Each year 1,200 linear axes need their tail end closed by a part that also backs the tail bearing's block when the carriage runs into it, with about 1,050 N at z 36 for a moment, which is what the block's own screws leave of 1,800 N. With z from the machine's bed and y from the centre plane, the end face is a channel 65 wide and 40 high, with M3 threads at y ±28.75, z 12 and 34.5; flush with it inside stands the block, 47 wide and up to z 53, and above that ends a cover, 48 wide and crowned from z 54 at its edges to 56. The bed may be uneven, and fitters take the part off to slide the cover out.

This is a flat part with a crash load. The block pushes at its edges, y ±23.5, and the screws hold at ±28.75, so the lever is 5.25 mm. The push lies about level with the upper two screws, so each of them may take 525 N. On a strip 16 mm high and 3 mm thick that gives 525 x 5.25 / 24 = 115 MPa, below the 190 MPa or so at which 5052-H32 yields. The block may tip and add to this, so a crash test must confirm it.

The outline follows what lies behind it: the channel's 65 mm up to z 40, then a 48 mm tongue with the cover's crown. It hides the cover's sawn edge and stops the cover from sliding out. The lower edge starts at z 0.5, so the plate never lifts the axis off its bed.

Laser cutting needs no tool, and the part needs no bend or thread. Four 3.4 mm holes take the screws, and the plate is anodised black.

The model, in build123d:

```python
"""End plate, drawn flat: X is the brief's y, Y is its z, and the thickness runs along Z."""

from build123d import *

CLEAR = {2.5: 2.7, 3: 3.4, 4: 4.5}
BASE_W = 65
BASE_H = 40
PLATE_SCREWS = [(y, z) for y in (-28.75, 28.75) for z in (12, 34.5)]  # y, z
COVER_W, COVER_TOP, CROWN = 48, 56, 2
PLATE_T, PLATE_R, PLATE_LIFT = 3, 2, 0.5  # the lift keeps the plate clear of the machine's bed


def both_sides(half):
    """A closed outline from its half at +y."""
    return [*half, *[(-y, z) for y, z in reversed(half)]]


def plate_outline(width, height):
    """The base's end, and above it a tongue of that width."""
    with BuildSketch() as outline:
        Polygon(*both_sides([(BASE_W / 2, PLATE_LIFT), (BASE_W / 2, BASE_H), (width / 2, BASE_H), (width / 2, height)]), align=None)
        fillet([v for v in outline.vertices() if v.Y < height], PLATE_R)
        with Locations(*PLATE_SCREWS):
            Circle(CLEAR[3] / 2, mode=Mode.SUBTRACT)
    return outline.sketch


eaves = COVER_TOP - CROWN
with BuildPart() as plate:
    with BuildSketch():
        add(plate_outline(COVER_W, eaves))
        with BuildLine():
            ThreePointArc((-COVER_W / 2, eaves), (0, COVER_TOP), (COVER_W / 2, eaves))
            Line((COVER_W / 2, eaves), (-COVER_W / 2, eaves))
        make_face()
    extrude(amount=PLATE_T)

result = plate.part
```
